- Holds and guards two stacked circuit boards on a steel deck, and lifts off with them for service.
- Datum: middle of the deck's top face; Z away from it.
- Boards: up to 92 x 96 mm, with holes at (±37, ±42). The upper board's top face lies at Z 17.3.
- Deck fixings: M3 threads at (54, -48) and (-54, 48); 3 mm pegs at (54, 48) and (-54, -48).
- Two connectors leave toward +Y, between X -19 and 17, up to Z 26.5.
- A lid closes at Z 35.3.
- Load: a foam seal under the boards pushes up with 15 N.
- The boards give off about 1.5 W.
- Screws must not fall out when it is removed.
- Slightly damp air in a closed case.
- 1,000 a year.

The load is only 15 N, so 1 mm aluminium is enough. Punching suits the many vent holes, and folding then makes a pan of 96 x 110 mm round the boards. It is 33.3 mm high, 2 mm under the lid.

The boards hang from the roof on 16 mm standoffs pressed into 4.2 mm holes. That puts the upper board's face at 33.3 - 16 = 17.3 mm, and lets the whole stack come away in one hand.

Two feet, 12 mm long, fold out from the end walls. Each has a 3.4 mm hole for a peg and a 3.2 mm hole for a captive screw, on opposite corners, so two screws are enough and neither can drop.

A notch of 40 x 27 mm in the +Y wall clears both connectors. All four walls have 1.2 mm vents at 2.4 mm pitch, about 1,000 in all, to let the heat out. The cover is coated, with the clinch holes plugged so that the standoffs still fit.

The part in CadQuery (millimetres):

```python
"""Head cover."""

import cadquery as cq

COVER_L, COVER_W, COVER_TOP, COVER_T, COVER_R = 96, 110, 116.5, 1, 1
COVER_FOOT, COVER_SCREW, COVER_NOTCH = 12, (54, 48), (40, 27)
VENT_D, VENT_PITCH, VENT_ROWS, VENT_COLUMNS, VENT_DROP = 1.2, 2.4, 8, 36, 13
SHEET_T = 1.2
DUCT_TOP = 82
CAPTIVE_HOLE = 3.2
M3_CLEAR = 3.4
M3_CLINCH = 4.2
HEAD_SCREW = (37, 42)
DECK_TOP = DUCT_TOP + SHEET_T
COVER_H = COVER_TOP - DECK_TOP


def corners(x, y, about=(0, 0)):
    return [(about[0] + i * x, about[1] + j * y) for i in (1, -1) for j in (-1, 1)]


COVER_SCREWS, COVER_PEGS = ([(side * COVER_SCREW[0], side * hand * COVER_SCREW[1]) for side in (1, -1)] for hand in (-1, 1))
VENT_BLOCKS = [(k - 1.5) * VENT_COLUMNS / 4 * VENT_PITCH for k in range(4)]

outer = COVER_R + COVER_T
bends = 2 * outer

# top, ends and feet
along = (
    cq.Workplane("XZ")
    .moveTo(0, COVER_H)
    .hLineTo(COVER_L / 2 - outer)
    .tangentArcPoint((outer, -outer))
    .vLineTo(outer)
    .tangentArcPoint((COVER_R, -COVER_R))
    .hLineTo(COVER_L / 2 + COVER_FOOT)
    .vLineTo(0)
    .hLineTo(COVER_L / 2 + COVER_R)
    .tangentArcPoint((-outer, outer))
    .vLineTo(COVER_H - outer)
    .tangentArcPoint((-COVER_R, COVER_R))
    .hLineTo(0)
    .mirrorY()
    .extrude((COVER_W - bends) / 2, both=True)
)

# top and sides
across_top = (
    cq.Workplane("YZ")
    .moveTo(0, COVER_H)
    .hLineTo(COVER_W / 2 - outer)
    .tangentArcPoint((outer, -outer))
    .vLineTo(0)
    .hLine(-COVER_T)
    .vLineTo(COVER_H - outer)
    .tangentArcPoint((-COVER_R, COVER_R))
    .hLineTo(0)
    .mirrorY()
    .extrude((COVER_L - bends) / 2, both=True)
)

cover = along.union(across_top)

for places, d in ((COVER_SCREWS, CAPTIVE_HOLE), (COVER_PEGS, M3_CLEAR), (corners(*HEAD_SCREW), M3_CLINCH)):
    cover = cover.cut(cq.Workplane("XY").pushPoints(places).circle(d / 2).extrude(COVER_H))

cover = cover.cut(
    cq.Workplane("XY", origin=(0, COVER_W / 2, 0))
    .box(COVER_NOTCH[0], bends, COVER_NOTCH[1], centered=(True, True, False))
)

for turn, across, blocks in ((0, COVER_W, VENT_BLOCKS), (90, COVER_L, VENT_BLOCKS), (180, COVER_W, VENT_BLOCKS[::3]), (270, COVER_L, VENT_BLOCKS)):
    for x in blocks:
        vents = (
            cq.Workplane("XZ", origin=(x, -across / 2, COVER_H - VENT_DROP))
            .rarray(VENT_PITCH, VENT_PITCH, VENT_COLUMNS // 4, VENT_ROWS)
            .circle(VENT_D / 2)
            .extrude(-COVER_T)
            .rotate((0, 0, 0), (0, 0, 1), turn)
        )
        cover = cover.cut(vents)

result = cover
```
